Close the back of a small air cylinder, please. Depths count inward from the body's rear face, which bolts flat against a robot adapter, so nothing may stand out of it.

The bore is 26 mm down to a depth of 6.7, then narrows by a cone to 25 mm at 7.6. A retaining ring for a 26 mm bore, 1.2 thick, will lie between depths 1.8 and 3.0; its lugs reach in to a radius of about 9. The piston comes up to a depth of 7.8 and must not hit your part.

Pressure is up to 8 bar, in dry workshop air. Fitters will take it out to change seals, and they stock standard O-rings. Quantity: 800 a year.

At 8 bar the 26 mm bore puts 0.8 x 531 = 425 N on the cap, all of it carried by the retaining ring. A 4.5 mm plate fills the space from the ring to a depth of 7.5. Held at its edge, it sees about 1.24 x 0.8 x 13²/4.5² = 8 MPa, so plain 6061 aluminium is ample. It is turned in two chuckings and anodised.

The rim is 25.9 across. Its inner edge has a 0.9 long cone that matches the bore's. If the cap drifts inward it lands on that cone after 0.2 mm, still 0.1 clear of the piston.

A groove 23.6 across and 2 wide takes a standard 23 x 1.5 O-ring, squeezed 20 per cent. On the outside a 12 mm hub stands inside the ring's lugs and ends 0.3 below the rear face.

The model, in build123d:

```python
"""Rear cap. z = 0 is its inner face, at a depth of 7.5, and z runs out toward the body's rear face."""

from build123d import *

EDGE = 0.2
LEAD_IN = 0.3
BORE_D = 25
CAP_BORE_D = 26
CAP_CONE_L = 0.9
CAP_D, CAP_T, CAP_HUB_D, CAP_H = CAP_BORE_D - 0.1, 4.5, 12, 7.2
CAP_GROOVE_D, CAP_GROOVE_W, CAP_GROOVE_Z = 23.6, 2, 1.5  # O-ring 23 x 1.5


def groove(inner_d, outer_d, z, width):
    """Half section of a turned groove, taken out of the sketch that is open."""
    with Locations((inner_d / 2, z)):
        Rectangle((outer_d - inner_d) / 2, width, align=Align.MIN, mode=Mode.SUBTRACT)


with BuildPart() as cap:
    with BuildSketch(Plane.XZ):
        Polygon((0, 0), ((CAP_D - CAP_BORE_D + BORE_D) / 2, 0), (CAP_D / 2, CAP_CONE_L), (CAP_D / 2, CAP_T - EDGE), (CAP_D / 2 - EDGE, CAP_T),
                (CAP_HUB_D / 2, CAP_T), (CAP_HUB_D / 2, CAP_H - LEAD_IN), (CAP_HUB_D / 2 - LEAD_IN, CAP_H), (0, CAP_H), align=None)
        groove(CAP_GROOVE_D, CAP_BORE_D, CAP_GROOVE_Z, CAP_GROOVE_W)
    revolve(axis=Axis.Z)

result = cap.part
```
